- Keeps the coils of a 220 V servo motor off the stator iron; one in each of twelve slots.
- Creepage from coil to iron: 2.5 mm, at the slot's mouth and at both ends of the stack.
- Slot, measured from the motor's axis: floor at 33 mm, 11.3 mm wide; straight sides narrow to 6.6 mm at 24.3 mm; then the backs of the tooth tips, each 2.45 mm long, slope in to a 2.4 mm mouth at 23 mm. Corner radii 0.75 mm at the floor and 0.5 mm at the tips.
- Stack length: 58.8 mm.
- Coils: lie against the slot's sides, from 24.9 mm outward.
- At each end of the stack the coils cross the teeth on plastic saddles, 3.5 mm high and as wide as the teeth.
- After winding, a plastic wedge slides in behind the tooth tips, on the liner, and shuts the mouth.
- The coils are wound in place by a needle that enters through the mouth and needs 2.1 mm.
- 360,000 a year.

One folded strip of polyester film can cover floor, sides and tooth tips with no joint. I cut it on a steel-rule die and crease it hot over a form, which is cheap at 360,000 a year.

The film is 0.25 mm thick, so it takes little room from the copper. It is 63.8 mm long and stands 2.5 mm out of each end of the stack, which gives the creepage there.

At the mouth, a plain U would leave the tooth tips bare. So each edge folds in behind the tip as a lip 2.25 mm long. From the coil the path runs 0.5 mm down the side, 2.15 mm along the lip's inner face and 0.25 mm round its edge, 2.9 mm in all. The lips stop 0.2 mm short of the mouth's edge and leave about 2.5 mm between them, enough for the needle.

The part in CadQuery (millimetres):

```python
"""Slot liner. A folded film in the slot that lies on +x, with a lip behind each tooth tip; z = 0 is its middle."""

import math
import cadquery as cq

STATOR_BORE = 74
SLOTS = 12
SHEET_T = 0.35
SHEETS = 168
STACK_L = SHEETS * SHEET_T
TOOTH_W, YOKE, SLOT_MOUTH, TIP_EDGE, TIP_ROOT, TIP_CORNER, SLOT_CORNER = 6.2, 4, 2.4, 23, 24.3, 0.5, 0.75
SLOT_FLOOR = STATOR_BORE / 2 - YOKE
LINER_T, LINER_OVER, LINER_LIP = 0.25, 2.5, 2.25


def slope(length, degrees):
    return length * math.tan(math.radians(degrees))


def turned(point, degrees):
    """A corner (x, y, ...) turned about the origin."""
    c, s = math.cos(math.radians(degrees)), math.sin(math.radians(degrees))
    return (point[0] * c - point[1] * s, point[0] * s + point[1] * c, *point[2:])


def both_sides(upper):
    return upper + [(c[0], -c[1], *c[2:]) for c in reversed(upper)]


def outline(corners):
    """A closed sketch through corners (x, y) or (x, y, radius)."""
    points = [c[:2] for c in corners]
    sketch = cq.Sketch().polygon(points + points[:1])
    for x, y, radius in (c for c in corners if len(c) == 3):
        sketch = sketch.reset().vertices(cq.selectors.NearestToPointSelector((x, y, 0))).fillet(radius)
    return sketch.reset()


HALF_SLOT = 180 / SLOTS


def on_flank(along, off=0):
    """A point on the tooth's flank above the slot that lies on +x, or off it into the slot."""
    return turned((along, -TOOTH_W / 2 - off), HALF_SLOT)


def slot_corner(off=0):
    """Where that flank meets the slot's floor."""
    a = math.radians(HALF_SLOT)
    return (*on_flank((SLOT_FLOOR - off - (TOOTH_W / 2 + off) * math.sin(a)) / math.cos(a), off), SLOT_CORNER - off)


TIP_SLOPE = math.degrees(math.atan2(on_flank(TIP_ROOT)[1] - SLOT_MOUTH / 2, on_flank(TIP_ROOT)[0] - TIP_EDGE))


def on_tip(along, off=0):
    """A point on the back of that tooth's tip, from its root toward the slot's mouth, or off it into the slot."""
    return tuple(a + b for a, b in zip(on_flank(TIP_ROOT), turned((-along, -off), TIP_SLOPE)))


def tip_corner(off=0):
    """Where the tip meets the flank."""
    return (*on_tip(slope(off, (TIP_SLOPE - HALF_SLOT) / 2), off), TIP_CORNER - off)


LINER_L = STACK_L + 2 * LINER_OVER

outside, inside = (both_sides([on_tip(LINER_LIP, off), tip_corner(off), slot_corner(off)]) for off in (0, LINER_T))
liner = cq.Workplane("XY").placeSketch(outline(outside + inside[::-1])).extrude(LINER_L / 2, both=True)

result = liner
```
